We need the output hub of a shoulder joint, 80 a year. It turns the next link and carries it on one bearing. Measure z from the face where the link sits, inward.

- Link: 28 mm pilot bore, six M4 screws on a 40 mm circle, one 3 mm dowel on the same circle.
- Lip seal: runs on 55 mm, z 4.5 to 7.5.
- Crossed roller bearing: bore 50 mm, z 10 to 18, held by a ring threaded 50 x 0.75 and 3.5 mm wide.
- Flexspline: back face at z 8, boss 27 mm across and 3.5 mm thick, cup 42.4 mm across. It takes six M5 x 12 screws on a 19 mm circle and two 3 mm dowels on 21.5 mm.
- Cable tube: 11 mm foot from z 0, 7.5 mm bore. It centres the flexspline.

Torque is 31 N m rated and 70 N m peak, with a tilting moment of 28 N m. There is grease inside.

Nearly every face is round about one axis, so I turn the hub from 6061 in two chuckings and then drill and tap it.

A 55 mm collar carries the seal and ends in the shoulder at z 10 that the bearing sits against. Bare 6061, at about 95 HB, is less than a quarter as hard as the steel that such a seal needs, some 420 HB: the lip would wear it into a groove and let grease out. So I have the collar's outside hard anodised, 0.03 mm thick, and then polished to Ra 0.4. Half of that layer grows outward, so the collar is turned to 54.97 mm and ends at 55. All the rest is masked, which keeps the fits and threads true and the link's face bare. The hub enters the seal with the edge at z 10 first. A sharp edge would cut the lip, and the hard layer would chip there, so it has a 0.5 mm chamfer, which leaves the bearing 2 mm of shoulder. Behind the collar the 50 mm seat runs on into the ring's thread. The 45 mm bore clears the flexspline's cup by 1.3 mm and leaves a 2.5 mm wall under the bearing.

The floor is 8 mm thick, which gives the link's M4 screws two diameters of thread. At about 4 kN each and a friction of 0.15 they hold 6 x 4000 x 0.15 x 0.020 = 72 N m, just above the peak; the dowel sets the angle.

The M5 screws reach 8.5 mm in. Their threads therefore run on through the 2 mm pilot, 10 mm in all. A 9.5 mm lip inside the pilot stops the tube's foot at z 0 and still clears its bore.

CAD program (CadQuery, mm):

```python
"""Large hub."""

import math
import cadquery as cq

SLIP = 0.04  # off the shaft of a pilot
DOWEL_TIGHT = 2.98
LEAD = 0.5  # lead-in chamfer
PILOT_H = 2
HUB_DOWEL_AT = 270
HUB_FLOOR = 8
ROLLER_Z, ROLLER_W = 10, 8
LOCK_W = 3.5
TUBE_LIP = 9.5
BOSS_BORE = 11

ring, pilot_d, hub_bore, hub_pcd, screw = 50, 28, 45, 40, 4
boss_pcd, boss_screw, boss_dowel_pcd = 19, 5, 21.5
hub_d = ring + 5


def chamfered(outline):
    """An outline of (r, z) corners; a third number chamfers that corner."""
    points = []
    for before, here, after in zip([outline[-1], *outline], outline, [*outline[1:], outline[0]]):
        if len(here) == 2:
            points.append(here)
            continue
        for other in (before, after):
            share = here[2] / math.dist(here[:2], other[:2])
            points.append(tuple(a + (b - a) * share for a, b in zip(here[:2], other[:2])))
    return points


def hub_outline():
    """The seal runs on the collar, whose outside is hard anodised and polished; it is drawn at its finished size."""
    end, pilot = ROLLER_Z + ROLLER_W + LOCK_W, (pilot_d - SLIP) / 2
    return [(TUBE_LIP / 2, -PILOT_H, LEAD), (pilot, -PILOT_H, LEAD), (pilot, 0), (hub_d / 2, 0, LEAD), (hub_d / 2, ROLLER_Z, LEAD), (ring / 2, ROLLER_Z),
            (ring / 2, end, LEAD), (hub_bore / 2, end, 0.3), (hub_bore / 2, HUB_FLOOR), (BOSS_BORE / 2, HUB_FLOOR, 0.3), (BOSS_BORE / 2, 0), (TUBE_LIP / 2, 0)]


floor = cq.Workplane("XY", origin=(0, 0, HUB_FLOOR))
# A face which looks down; its y runs the other way.
under = cq.Workplane(cq.Plane(origin=(0, 0, 0), xDir=(1, 0, 0), normal=(0, 0, -1)))

result = (
    cq.Workplane("XZ")
    .polyline(chamfered(hub_outline()))
    .close()
    .revolve(360, (0, 0, 0), (0, 1, 0))
    # flexspline
    .copyWorkplane(floor)
    .polarArray(boss_pcd / 2, 30, 360, 6)
    .circle(boss_screw / 2)
    .cutBlind(-(HUB_FLOOR + PILOT_H))
    .copyWorkplane(floor)
    .polarArray(boss_dowel_pcd / 2, 0, 360, 2)
    .circle(DOWEL_TIGHT / 2)
    .cutBlind(-(HUB_FLOOR + PILOT_H))
    # the next link
    .copyWorkplane(under)
    .polarArray(hub_pcd / 2, 0, 360, 6)
    .circle(screw / 2)
    .cutBlind(-HUB_FLOOR)
    .copyWorkplane(under)
    .polarArray(hub_pcd / 2, HUB_DOWEL_AT, 360, 1)
    .circle(DOWEL_TIGHT / 2)
    .cutBlind(-HUB_FLOOR)
)
```
